A glass door hangs on two hinges, 250 mm apart. At each hinge the 5 mm pane is clamped between the hinge leaf outside and your part inside, with a soft pad on either face of the glass. Two M4 screws come through from outside, one above the other, 36 mm apart; midway between them is the datum. Round each screw a sleeve, 8 mm across and 7 mm long, runs through the pads and the pane from the leaf to your part, and holds each pad at 1 mm. The screws then reach 5.5 mm beyond the inner pad's face. A spanner can reach that side, but it is wiped by hand, and nuts would catch the cloth.

The clamping force must be spread over the pad. The pane weighs 2.1 kg. With a 50 N push down on its open edge, each hinge takes about 100 N sideways. The chamber's gasket begins 15 mm to one side of the screw line. Your part lives in air at 37 °C and 95 % humidity and is wiped with ethanol. 6,000 a year.

So that no nuts stand out on the side that is wiped, the plate itself is the nut: two M4 threads, 36 mm apart. I make it 6 mm thick. The screws then engage over 5.5 mm, 1.4 times their diameter, and their tips stay below the surface, where they cannot catch a hand or a cloth.

It measures 18 x 54 mm. That gives 9 mm either side of the screw line, 6 mm short of the gasket, and 9 mm beyond each screw. A stiff plate of that area spreads the clamping force over the pad, so the glass is not loaded at two points.

Stainless 304 suits the wet air. The outline, with 4 mm corners, is laser cut from plate, then drilled, tapped and tumbled to take off the burrs.

CAD program (CadQuery, mm):

```python
"""Clamp plate."""

import cadquery as cq

GLASS_SCREW_PITCH = 36


def pairs(middles, pitch):
    return [middle + side * pitch / 2 for middle in middles for side in (-1, 1)]


CLAMP_SIZE = (18, 54)
CLAMP = 6
t = CLAMP
d = 4

result = (
    cq.Workplane("XY")
    .rect(*CLAMP_SIZE)
    .extrude(t)
    .edges("|Z")
    .fillet(4)
    .faces(">Z")
    .workplane(origin=(0, 0, 0))
    .pushPoints([(0, y) for y in pairs([0], GLASS_SCREW_PITCH)])
    .hole(d)
)
```
